On a stepper motor's 5 mm shaft we need one piece that drives both an insulating coupling and a position sensor's gear. Distances are from the motor's face: the shaft ends at 24 mm and has a flat, 2 mm from its axis, from 9 mm on; screw heads below it reach 5 mm. The sensor's gear has 40 teeth of module 1, lies at 16 to 22 mm on an axis 35 mm away, and must turn three quarters as fast as the motor. The coupling has a 12 mm bore, covers 26 to 38 mm, and is held by an M3 cross bolt at 32 mm. Torque is up to 0.4 N m in both directions, and lost motion at the sensor should be small. 800 a year.

The ratio and the 35 mm centre settle the gear: 30 teeth of module 1. I turn the whole piece from brass C360, which cuts cleanly, and hob the teeth.

From the motor outward there are three steps. A 22 mm hub, 7 mm long, takes an M3 set screw onto the shaft's flat. The teeth follow, 6 mm wide. Then comes a spigot 11.95 mm in diameter and 16 mm long for the coupling. Hub and spigot are both smaller than the 27.5 mm tooth root, so the hob runs clear at each end.

The cross hole is 3.1 mm, 6 mm from the spigot's end. The motor shaft stops well short of it, so the bolt passes freely.

Teeth are 0.1 mm thinner than nominal. If the mating gear is cut the same way, the play is 0.2 mm, about 0.8 degrees of the pinion in ten turns of travel.

The model, in build123d:

```python
"""Pinion. z = 0 is the hub's free end, 9 mm from the motor's face; z points away from the motor."""

from math import acos, cos, degrees, pi, radians, tan
from build123d import *

MOTOR_SHAFT = 5
MODULE = 1
PINION_TEETH = 30
BACKLASH = 0.1
HUB_D = 22
HUB = 7
FACE = 6
SPIGOT = 16
DRIVE_D = 12
DRIVE_PLAY = 0.05
SOCKET = 12
BOLT_HOLE = 3.1
RIGHT = Plane.YZ.location
CUT = Mode.SUBTRACT


def disc(d, z0, z1, mode=Mode.ADD):
    with Locations((0, 0, (z0 + z1) / 2)):
        Cylinder(d / 2, z1 - z0, mode=mode)


def teeth(count):
    """An involute spur gear of 20 degrees, on top of its hub."""
    pitch, pressure = MODULE * count / 2, radians(20)
    base, root, tip = pitch * cos(pressure), pitch - 1.25 * MODULE, pitch + MODULE

    def flank(r, side):
        roll = acos(min(1, base / r))
        half = (pi * MODULE / 2 - BACKLASH) / (2 * pitch) + tan(pressure) - pressure - tan(roll) + roll
        return Vector(r, 0).rotate(Axis.Z, side * degrees(half))

    with BuildSketch() as tooth:
        with BuildLine():
            for side in (-1, 1):
                Polyline((0, 0), flank(root, side), flank(pitch - 0.85 * MODULE, side))
                ThreePointArc(flank(pitch - 0.85 * MODULE, side), flank(pitch, side), flank(tip, side))
            ThreePointArc(flank(tip, -1), (tip, 0), flank(tip, 1))
        make_face()
    with BuildSketch(Plane.XY.offset(HUB)) as wheel:
        Circle(root)
        with PolarLocations(0, count):
            add(tooth.sketch)
    extrude(wheel.sketch, FACE)


count = PINION_TEETH
bore = MOTOR_SHAFT
spigot = SPIGOT

with BuildPart() as part:
    disc(HUB_D, 0, HUB)
    teeth(count)
    if spigot:
        disc(DRIVE_D - DRIVE_PLAY, HUB + FACE, HUB + FACE + spigot)
        with Locations(Pos(0, 0, HUB + FACE + spigot - SOCKET / 2) * RIGHT):
            Hole(BOLT_HOLE / 2)
    Hole(bore / 2)
    with Locations(Pos(0, 0, HUB / 2) * RIGHT):  # M3 set screw
        disc(3, 0, HUB_D, CUT)

result = part.part
```
